The 14 kg battery of a guided vehicle slides forward out of its tray for a change, and something has to keep it in while the vehicle runs: a hard stop at 3 m/s² pushes it forward with 42 N. Taking the tray's floor and middle as datums, the battery's front lies flush with the tray's front leg, which has two M4 clinch nuts 18 mm below the floor and 25 mm either side of the middle; the battery's handle begins 124 mm above the floor, and cables come out through an opening in the leg, 30 mm below it. One technician must free the battery with a hand tool, and 200 are needed a year.

Battery and leg share one flat front, so a flat plate across both is enough, with no bend. It is 80 mm wide and runs from 28 mm below the tray's floor to 60 mm above it. That stops it 2 mm short of the cables' opening and leaves 64 mm below the handle for a hand.

Two screws hold it, and undoing them frees the battery.

Suppose the whole push acts at the top edge, 78 mm above the screws: 42 N × 78 mm = 3.3 N m. Across the two holes 71 mm of width is left, and at 2 mm thick that gives about 69 MPa, which DC01 bears. In fact the battery presses lower down.

The plate is laser-cut with 6 mm corners, because hands reach past it, and zinc plated against scratches from the battery.

The model, in OpenSCAD:

```openscad
// Battery strap, placed as in the vehicle: the tray's floor is at Z = 378, its middle at Y = 0, and the front of battery and leg at X = 390; +X is forward.

$fn = 96;

BATTERY_X = 320;
BATTERY_SIZE = [140, 256, 248];
TRAY_Z = 378;
TRAY_T = 2;
BATTERY_FRONT = BATTERY_X + BATTERY_SIZE[0] / 2;
CLEARANCE = 4.5;  // M4
SIGNS = [-1, 1];
eps = 0.01;

STRAP_SCREWS = [for (j = SIGNS) [j * 25, TRAY_Z - 18]];

module rounded(u0, u1, v0, v1, r) {
    offset(r) offset(delta = -r)
        translate([u0, v0]) square([u1 - u0, v1 - v0]);
}

// Extrudes an outline along an axis: (y, z) along X
module prism_x(start, end) {
    translate([start, 0, 0])
        rotate([90, 0, 90])
            linear_extrude(end - start) children();
}

// shuts the tray; without it the battery slides straight out
difference() {
    prism_x(BATTERY_FRONT, BATTERY_FRONT + TRAY_T)
        rounded(-40, 40, TRAY_Z - 28, TRAY_Z + 60, 6);
    prism_x(BATTERY_FRONT - eps, BATTERY_FRONT + TRAY_T + eps)
        for (p = STRAP_SCREWS)
            translate(p) circle(d = CLEARANCE);
}
```
